Background: under a mobile robot, a rubber stop ring sits on the lower end of an upright rod and catches a falling wheel arm. This part keeps the ring from being pushed off.

Requirements:
- Rod: 10 mm in diameter, with an M5 thread 12 mm deep in its lower end, which is 32 mm above the floor.
- Rubber ring: 28 mm outside, 9.7 mm bore, its lower face level with the rod's end.
- The arm presses on one side of the ring's rim with 51 N at rest.
- Keep at least 20 mm clear of the floor.
- Mechanics take it off from below each time a wheel comes out.
- Floors are washed, so it is often splashed.
- 40 pieces a year.

The ring needs support out to its rim, because that is where the arm lands. A flat disc of the ring's own 28 mm does it, with a 5.5 mm hole for an M5 screw into the rod.

The disc overhangs the rod by 9 mm. If 51 N at the rim is carried by a strip 14 mm wide, a 4 mm plate sees 51 × 9 / (14 × 16 / 6) = 12 MPa. That leaves a wide reserve for a sudden drop. Its underside lies 28 mm above the floor.

The disc does not make its own removal safe. The robot's two wheel arms are tied to swing together, each over its own ring and disc, so both discs must come off before a wheel can come down. With the wheels off the floor, nothing drops when the first comes off, but the second then holds both arms, 2 × 51 = 102 N. When its screw leaves its thread, both arms drop toward the mechanic's hand, with ring and disc. So, with the robot on stands, a jack with a narrow board across it, under both tyres, lifts both arms just clear of the rings before either screw is undone. It carries about 150 N, as the tyres lie nearer the arms' pivots than the rings do. Then both discs and both rings come off with no load on them, and the jack lets the arms down together, slowly. It lifts them again before rings and discs go back on. Nothing in the disc enforces this, so the jack comes first in the instructions for taking out a wheel.

Stainless 304 takes the splashing without a coating that a spanner could damage. The disc is laser cut, then tumbled so that its edges neither cut the rubber nor the mechanic's fingers.

The part in CadQuery (millimetres):

```python
"""Spring cap."""

import cadquery as cq

DROOP_D = 28
SPRING_CAP_T = 4


def tube(outer, inner, length):
    return cq.Workplane("XY").circle(outer / 2).circle(inner / 2).extrude(length)


def make_spring_cap():
    """Keeps the rubber ring on its rod. Jack both wheel arms clear of their rings before undoing its screw."""
    return tube(DROOP_D, 5.5, SPRING_CAP_T)


result = make_spring_cap()
```
